A foot pedal on the rear wall of a wheel dolly's cross beam turns a valve inside the beam. This part carries the pedal's shaft. The beam's outer face is the datum.

- Shaft: 14.29 mm in diameter, at right angles to the face, passing through the 5.6 mm wall. It must line up with the valve and turn freely.
- Pedal: its inner face runs 32.3 mm from the beam.
- Return spring: coils of 29.5 mm inside diameter round this part, from about 4 to 27 mm off the beam. They must not rub on it.
- Load: a fitter's foot, 700 N, about 53 mm from the beam.
- Muddy yards and rain.
- Quantity: 1,000 a year.

The foot's load hangs outside the beam, so the shaft needs guidance longer than the 5.6 mm wall. A round boss welded to the face gives 32 mm more, 37.6 mm in all, and stops 0.3 mm short of the pedal.

Bar of 25.4 mm leaves 2 mm all round inside the spring, and the first coil sits far enough off the beam to leave room for the weld. The moment at the beam is 700 N × 53 mm = 37 Nm, which gives about 26 MPa in the boss. S355 welds well and is more than strong enough.

It is turned, with a 1 mm chamfer at the outer end. Welding would pull a finished bore out of line, so the 14.5 mm hole is drilled to size afterwards, through boss and beam together. That leaves 0.2 mm of play on the shaft. Powder coat protects the outside. The bore is plugged while the coat goes on, since powder would use up most of the play, and is greased before the shaft goes in and again at each service, so that rust does not seize the pedal.

The model, in OpenSCAD:

```openscad
// Pedal boss.

$fn = 96;

PEDAL_BOSS = 25.4;
PEDAL_BOSS_L = 32;
SHAFT_HOLE = 14.5;
CHAMFER = 1;

module pedal_boss(d, length, bore) {
    rotate_extrude()
        polygon([
            [bore / 2, 0],
            [d / 2, 0],
            [d / 2, length - CHAMFER],
            [d / 2 - CHAMFER, length],
            [bore / 2, length]
        ]);
}

pedal_boss(d = PEDAL_BOSS, length = PEDAL_BOSS_L, bore = SHAFT_HOLE);
```
